A toy robot has a white body and a coloured shield on its belly. This part is the shield. Heights are from the floor, widths from the toy's centre plane, depths forward from the body's seam plane.

- The body has a pocket for it with a flat floor at depth 11.8 mm. Its corners lie at ±2.65 mm wide and 38.25 high, ±7.7 and 41.9, ±11.3 and 53.45, with 0.8 mm radii.
- The pocket's floor is 1.3 mm thick, with two 2.2 mm holes on the centre plane at heights 43 and 49.5 mm. The space behind is open until the body is closed.
- The body round the pocket is about 14 to 16 mm deep. The shield should bulge visibly beyond that and carry some relief.
- A child's pull of 50 N must not remove it, and nothing that holds it may show in front.
- The colour changes by order.
- 200,000 a year.

The colour has to change without paint, so the shield is an ABS moulding of its own, in coloured pellets. Its outline leaves 0.15 mm all round in the pocket. The face is a dome that reaches 18.9 mm deep, about 3 mm proud of the body, with a field raised 0.25 mm and three short ribs 0.5 mm above that.

A solid piece would be 7 mm thick and would sink at the face, so it is hollowed from behind to a wall of about 1.3 mm. Side walls and relief have draft along the one direction of draw.

Two studs stand in the hollow and pass through the holes as 2 mm shanks. Their ends are moulded as 2 mm pins that reach 0.9 × (3.6 / 2)² = 2.9 mm behind the floor, and are staked hot into heads 3.6 mm across and 0.9 mm high; the program draws them staked. At 50 N, pulled in the middle, each stud carries 25 N. That is about 4 MPa on the head's sheared ring of π × 2 × 0.9 = 5.7 mm², and 8 MPa in the shank, whose π × 2² / 4 = 3.1 mm² is the weakest section. A pull at one side tilts the shield on its other edge and doubles the load, to 16 MPa in the shank; ABS yields at about 40 MPa. Nothing shows from the front.

The part in build123d (millimetres):

```python
"""Belly insert, its studs drawn as staked. x is the width and z the height; depth runs toward -y from the seam plane."""

import math
from bisect import bisect
from functools import cache
from itertools import accumulate
from build123d import *

def centred(*rows):
    """Rows that lie about the middle, from (z, half width, ...)."""
    return tuple((r[0], -r[1], *r[1:]) for r in rows)


def mirrored(*points):
    """A symmetric outline from its corners on the left side."""
    return (*points, *((-x, v) for x, v in reversed(points) if x))


WALL = 1.3
DRAFT = 1.5
MARK = 0.25  # height of the raised field over the dome
RAISED = 0.5
BELLY = mirrored((2.6, 38.4), (7.6, 42), (11.1, 53.3))
BELLY_DOME = centred((36, 7, 12.6, 2.6), (39, 10, 15, 2.6), (43, 12.5, 17.4, 2.5), (48, 14, 18.9, 2.5), (52, 14.8, 18.8, 2.6), (53.6, 14.8, 17.4, 2.8), (54.4, 14, 15, 3))
BELLY_ROOM = mirrored((2.2, 39.7), (6.5, 42.8), (9.3, 52))
BELLY_FLOOR = 11.8
BELLY_FIELD = mirrored((2.3, 40.6), (6, 43.6), (8.8, 51.9))
BELLY_RIBS = ((49.7, 8.4), (46.7, 7.6), (43.7, 5.8))
PEG_D = 2
RIB_DRAFT = 0.6
BELLY_PEGS = ((0, 43), (0, 49.5))
BELLY_STUDS = tuple((x, z, BELLY_FLOOR - WALL) for x, z in BELLY_PEGS)
STAKE_HEAD = (3.6, 0.9)


def through(rows, count):
    """Rows at even steps, on curves that pass through the given rows and never overshoot them."""
    steps = [math.hypot(b[0] - a[0], max(abs(v - u) for u, v in zip(a[1:4], b[1:4]))) for a, b in zip(rows, rows[1:])]
    rates = [[(v - u) / h for u, v in zip(a, b)] for a, b, h in zip(rows, rows[1:], steps)]
    slopes = [rates[0], *([2 * p * q / (p + q) if p * q > 0 else 0 for p, q in zip(a, b)] for a, b in zip(rates, rates[1:])), rates[-1]]
    run, out = [0, *accumulate(steps)], []
    for i in range(count):
        s = run[-1] * i / (count - 1)
        k = min(bisect(run, s), len(steps)) - 1
        t, h = (s - run[k]) / steps[k], steps[k]
        out.append(tuple((1 + 2 * t) * (1 - t) ** 2 * a + t * (1 - t) ** 2 * h * p + t * t * (3 - 2 * t) * b + t * t * (t - 1) * h * q
                         for a, b, p, q in zip(rows[k], rows[k + 1], slopes[k], slopes[k + 1])))
    return out


def grown(rows, grow):
    """The rows of a skin that lies grow further out (or, if negative, further in), as a ball rolled over it finds them."""
    fine = through(rows, 600)
    heights, out = [r[0] for r in fine], []
    low, high, pick = heights[0], heights[-1], max if grow > 0 else min
    for row in through(rows, 50):
        z = row[0] + 0.98 * grow * (2 * (row[0] - low) / (high - low) - 1)
        near = [(r, math.copysign(math.sqrt(max(grow ** 2 - (r[0] - z) ** 2, 0)), grow))
                for r in fine[bisect(heights, z - abs(grow)):bisect(heights, z + abs(grow))]]
        x0, x1, depth = -pick(g - r[1] for r, g in near), pick(r[2] + g for r, g in near), pick(r[3] + g for r, g in near)
        if x1 - x0 > 2 and depth > 1:
            out.append((z, x0, x1, depth, row[4]))
    return out


def section(z, x0, x1, depth, n, slope, rise):
    """A section at height z, from x0 to x1 on the seam; n: 2 an ellipse, 6 nearly square. slope and rise give it draft."""
    x, half = (x0 + x1) / 2, (x1 - x0) / 2
    lean, fine = min(slope * depth, 0.4 * half), []
    for k in range(161):
        c, s = math.cos(k * math.pi / 160), math.sin(k * math.pi / 160)
        r = (abs(c) ** n + abs(s) ** n) ** (-1 / n)
        fine.append((x + (half - lean * r * s) * r * c, -depth * r * s, z + rise * depth * r * s))
    run = [0, *accumulate(math.dist(a, b) for a, b in zip(fine, fine[1:]))]
    spots = [(min(bisect(run, s := run[-1] * k / 16), 160) - 1, s) for k in range(17)]
    points = [Vector(*(a + (b - a) * (s - run[i]) / (run[i + 1] - run[i]) for a, b in zip(fine[i], fine[i + 1]))) for i, s in spots]
    ends = [p + Vector(way * lean, depth, -rise * depth).normalized() * (run[-1] / 16) for p, way in ((points[0], 1), (points[-1], -1))]
    curve = Edge.make_spline([ends[0], *points, ends[1]], parameters=list(range(19)))
    return Face(Wire([curve, Edge.make_line(ends[1], ends[0])]))


@cache
def lobe(rows, grow=0.0):
    """A smooth swelling that stands on the seam, lofted through rows (z, x0, x1, depth, n) with draft all round."""
    rows = through(grown(rows, grow) if grow else rows, 18)
    low, high, slope = rows[0][0], rows[-1][0], math.tan(math.radians(DRAFT))
    pinch = min(slope, 0.2 * (high - low) / max(r[3] for r in rows))
    with BuildPart() as swelling:
        loft([section(*r, slope, pinch * (1 - 2 * (r[0] - low) / (high - low))) for r in rows])
        split(bisect_by=Plane.XZ)
    return swelling.part


def outline(points, radius=0.0, grow=0.0):
    """A polygon with rounded corners."""
    turn = sum(a[0] * b[1] - a[1] * b[0] for a, b in zip(points, (*points[1:], points[0])))
    with BuildSketch() as sketch:
        Polygon(*(points if turn > 0 else points[::-1]), align=None)
        if grow:
            offset(amount=grow, kind=Kind.INTERSECTION)
        if radius:
            fillet(sketch.vertices(), radius)
    return sketch.sketch


def panel(x0, x1, z0, z1, radius=0.6, grow=0.0):
    return outline(((x0 - grow, z0 - grow), (x1 + grow, z0 - grow), (x1 + grow, z1 + grow), (x0 - grow, z1 + grow)), radius + grow)


def prism(sketch, start, end, taper=0.0):
    """A sketch in x and z, drawn out from one depth to another."""
    with BuildPart() as drawn:
        extrude(Plane.XZ.offset(start) * sketch, end - start, taper=taper)
    return drawn.part


def pad(sketch, top, start, edge=0.4, reach=12):
    """A raised panel: the sketch drawn out from the depth start up to the face of top, its edge rounded."""
    with BuildPart() as raised:
        add(prism(sketch, start, start + reach, DRAFT))
        add(top, mode=Mode.INTERSECT)
        if edge:
            fillet(raised.faces().filter_by(lambda f: f.normal_at().Y < -0.3).sort_by(SortBy.AREA)[-1].edges(), edge)
    return raised.part


def post(x, z, d, start, end, taper=0.0):
    """A round pin along the draw, d across at the depth start; a positive taper narrows it toward end."""
    plane = Plane((x, -start, z), x_dir=(1, 0, 0), z_dir=(0, start - end, 0))
    length = abs(end - start)
    if taper:
        return Solid.make_cone(d / 2, d / 2 - length * math.tan(math.radians(taper)), length, plane)
    return Solid.make_cylinder(d / 2, length, plane)


def stud_ends(studs, staked=True):
    """The studs' ends behind the shell: flat heads once they are staked, and pins of the same volume as moulded"""
    d, height = STAKE_HEAD
    return [post(x, z, d, seat, seat - height) if staked else post(x, z, PEG_D, seat, seat - height * (d / PEG_D) ** 2, RIB_DRAFT) for x, z, seat in studs]


@cache
def belly_insert_skin():
    with BuildPart() as skin:
        add(pad(outline(BELLY, 0.8), lobe(BELLY_DOME), BELLY_FLOOR, 0.5))
        add(pad(outline(BELLY_FIELD, 0.8), lobe(BELLY_DOME, MARK), 14, 0, 6))
        for z, length in BELLY_RIBS:
            add(pad(panel(-length / 2, length / 2, z - 0.8, z + 0.8, 0.65), lobe(BELLY_DOME, MARK + RAISED), 15.5, 0.35, 5))
    return skin.part


def insert_room(corners, dome, floor, places):
    """The hollow behind an insert that stands on a flat floor, less the roots of its studs"""
    with BuildPart() as room:
        add(prism(outline(corners, 0.5), floor, floor + 12, DRAFT))
        add(dome, mode=Mode.INTERSECT)
        add([post(x, z, PEG_D + 0.4, floor - 1, floor + 12, -RIB_DRAFT) for x, z in places], mode=Mode.SUBTRACT)
    return room.part


def stud_shanks(studs):
    """What passes through the floor of a pocket"""
    return [post(x, z, PEG_D, seat + WALL, seat) for x, z, seat in studs]


def belly_insert_room():
    return insert_room(BELLY_ROOM, lobe(BELLY_DOME, -WALL), BELLY_FLOOR, BELLY_PEGS)


with BuildPart() as shell:
    add(belly_insert_skin())
    add(belly_insert_room(), mode=Mode.SUBTRACT)
    add([*stud_shanks(BELLY_STUDS), *stud_ends(BELLY_STUDS)])

result = shell.part
```
